Between a roll motor and a tilting camera sits this fork, one per drone, 50,000 a year. The two axes cross at the datum: pitch along x, roll along y (aft), in mm. The camera is 25.8 wide and 20.8 high, with its face 10 ahead of the pitch axis, and turns from 20° up to 90° down; it should be caught near 105° when unpowered, and its back sweeps a radius of 12.1. On the left, a pitch motor 14 across fills x 13.8 to 20.3, held by a separate cover. On the right, a 10 × 3 ball bearing starts at x −14.7. Both covers are held by 1.7 screws; their inner faces lie at x ±20.3, stepped 0.5 into the cheeks' rims. The roll motor's face is at y 16.8, with a 4 mm spigot and M1.6 screws at x ±4. A fixed finger, 1.1 wide at its tip, ends 7.9 above the roll axis and must stop roll at 32°. Leads enter both sides from behind. Motor torque is 3 mN m at most.

The motors correct small errors quickly, so the fork must be light and stiff. PA6-GF30 gives that, and moulding forms the bearing seat, motor housing and stops in one piece.

Each cheek is a box open outward, closed later by its cover. The inner faces stand 13.3 mm from the centre, about 0.4 mm clear of the camera. The left cheek has a 14.5 mm opening for the motor. The right one has a seat bored 9.92 mm for the 10 mm bearing, with a shoulder that touches only its outer ring.

A cross bar joins the cheeks behind the camera. It is a channel with a 1.4 mm web, lighter than a solid bar. Its flat top lies 6.4 mm above the roll axis, so it tilts into the finger at 32°. Two ribs on the bar begin at y 12.4, just outside the sweep of the camera's back, and catch its front edge, which reaches further, past its working range. Slots at the back admit the leads. A slide forms each cheek's hollow.

The part in CadQuery (millimetres):

```python
"""Yoke."""

from math import cos, radians, sin
import cadquery as cq

WALL = 1.2
DRAFT = 0.7
BOSS_D, PILOT_D, CLEAR_D = 3.8, 1.35, 1.9  # for 1.7 tapping screws
SUNK_D, SUNK_H = 3.0, 0.85  # head of a countersunk screw
SIDES = (1, -1)
LEAD_IN = 0.3
CHEEK_IN = 13.3
CHEEK_OUT = 20.3
CHEEK_R = 8.6
YOKE_BACK = 16.8
YOKE_H = 13
CHEEK_SCREWS = [(11.8, s * 3.5) for s in SIDES]
SERVO_HOLE = 4
SERVO_D = 14
SERVO_PILOT = 4
REBATE = 0.5
PILOT_PLAY = 0.06
PRESS = 0.08
PIVOT_SEAT, PIVOT_RING_D, PIVOT_RING_W = 14.7, 10, 3  # for a bearing MR106
CROSS_BAR_Z = YOKE_H / 2 - 0.1


def polar(radius, angle):
    return radius * cos(radians(angle)), radius * sin(radians(angle))


def cheek_plan(x, inset=0.0):
    """A cheek of the yoke from the side: x runs aft from the pitch axis."""
    nose, side, back = CHEEK_R - inset, YOKE_H / 2 - inset, YOKE_BACK - inset
    corner = max(1.2 - inset, 0.5)
    # the hollow bend between the round nose and the straight arm
    bend_x = (CHEEK_R + 4 - (YOKE_H / 2 + 4) * cos(radians(25))) / sin(radians(25))
    dx, dy = polar(4 + inset, 295)
    neck_x, neck_y = bend_x - dx, YOKE_H / 2 + 4 + dy
    return (
        cq.Workplane("YZ", origin=(x, 0, 0))
        .moveTo(-nose, 0)
        .threePointArc(polar(nose, 237.5), polar(nose, 295))
        .lineTo(neck_x, -neck_y)
        .tangentArcPoint((bend_x, -side), relative=False)
        .lineTo(back - corner, -side)
        .tangentArcPoint((back, -side + corner), relative=False)
        .lineTo(back, side - corner)
        .tangentArcPoint((back - corner, side), relative=False)
        .lineTo(bend_x, side)
        .tangentArcPoint((neck_x, neck_y), relative=False)
        .lineTo(*polar(nose, 65))
        .threePointArc(polar(nose, 122.5), (-nose, 0))
        .close()
    )


def make_cheek():
    outside = CHEEK_OUT + REBATE
    cheek = cheek_plan(CHEEK_IN - 0.3).extrude(outside - CHEEK_IN + 0.3, taper=DRAFT)
    cheek = cheek.cut(cheek_plan(outside, WALL).extrude(PIVOT_SEAT - outside, taper=DRAFT))

    # screw bosses, which run into the back and the sides
    x0, x1 = CHEEK_SCREWS[0][0] - BOSS_D / 2, YOKE_BACK - 0.6
    y0, y1 = CHEEK_SCREWS[0][1] - BOSS_D / 2, YOKE_H / 2 - 0.5
    bosses = (
        cq.Sketch()
        .push([((x0 + x1) / 2, s * (y0 + y1) / 2) for s in SIDES])
        .rect(x1 - x0, y1 - y0)
        .reset()
        .vertices()
        .fillet(1.2)
    )
    screw_plane = cq.Workplane("YZ", origin=(CHEEK_OUT, 0, 0))
    cheek = cheek.union(screw_plane.placeSketch(bosses).extrude(PIVOT_SEAT - 0.3 - CHEEK_OUT, taper=-DRAFT))
    cheek = cheek.cut(
        cq.Workplane("YZ", origin=(CHEEK_OUT, 0, 0)).pushPoints(CHEEK_SCREWS).circle(PILOT_D / 2).extrude(-4.4)
    )

    # wires
    return cheek.cut(
        cq.Workplane("YZ", origin=(16.5, 0, 0)).center(YOKE_BACK - 1, 0).rect(4, 2.4).extrude(5.5, taper=-DRAFT)
    )


def make_yoke():
    cheek = make_cheek()
    yoke = cheek.union(cheek.mirror("YZ"))

    # The gap between the cheeks, which opens toward the front.
    gap = [(s * (CHEEK_IN - 0.01 * y), y) for s, y in ((1, -40), (1, 40), (-1, 40), (-1, -40))]
    yoke = yoke.cut(cq.Workplane("XY").polyline(gap).close().extrude(12, both=True))

    # cross bar
    aft = (True, False, True)
    bar_front = cq.Workplane("XY", origin=(0, YOKE_BACK - 3, 0))
    yoke = yoke.union(bar_front.box(2 * (CHEEK_IN + 0.5), 3 - 0.02, 2 * CROSS_BAR_Z, centered=aft))
    yoke = yoke.cut(bar_front.box(2 * (CHEEK_IN - 0.6), 3 - 1.4, YOKE_H - 2.6, centered=aft))

    # stop the camera at 105 degrees when it has no power
    yoke = yoke.union(
        cq.Workplane("XY", origin=(0, YOKE_BACK - 4.4, 0))
        .pushPoints([(s * (6.2 + 7.3) / 2, 0) for s in SIDES])
        .box(7.3 - 6.2, 3.4, YOKE_H - 0.6, centered=aft)
    )

    yoke = yoke.cut(cq.Workplane("YZ", origin=(12, 0, 0)).circle((SERVO_D + 0.5) / 2).extrude(4))

    # seat of the bearing
    mouth = -PIVOT_SEAT - PIVOT_RING_W
    yoke = yoke.union(
        cq.Workplane("YZ", origin=(mouth, 0, 0))
        .circle(PIVOT_RING_D / 2 + WALL)
        .extrude(PIVOT_RING_W + 0.3, taper=-DRAFT)
    )
    ring_r, lip_r = (PIVOT_RING_D - PRESS) / 2, (PIVOT_RING_D - 1.2) / 2
    seat = [
        (mouth, 0),
        (mouth, ring_r + LEAD_IN),
        (mouth + LEAD_IN, ring_r),
        (-PIVOT_SEAT, ring_r),
        (-PIVOT_SEAT, lip_r),
        (-12, lip_r),
        (-12, 0),
    ]
    yoke = yoke.cut(cq.Workplane("XY").polyline(seat).close().revolve(360, (0, 0), (1, 0)))

    yoke = yoke.cut(cq.Workplane("XZ").circle((SERVO_PILOT + PILOT_PLAY) / 2).extrude(-YOKE_BACK))

    # The hole for a countersunk screw whose head is flush with the front of the bar.
    face = YOKE_BACK - 1.4
    cone_h = SUNK_H - 0.4
    sunk = [
        (0, face),
        (SUNK_D / 2 + 0.05, face),
        (SUNK_D / 2 + 0.05, face + 0.2),
        (SUNK_D / 2, face + 0.2),
        (SUNK_D / 2 - cone_h, face + 0.2 + cone_h),
        (CLEAR_D / 2, face + 0.2 + cone_h),
        (CLEAR_D / 2, YOKE_BACK),
        (0, YOKE_BACK),
    ]
    screw = cq.Workplane("XY").polyline(sunk).close().revolve(360, (0, 0), (0, 1))
    for s in SIDES:
        yoke = yoke.cut(screw.translate((s * SERVO_HOLE, 0, 0)))
    return yoke


result = make_yoke()
```
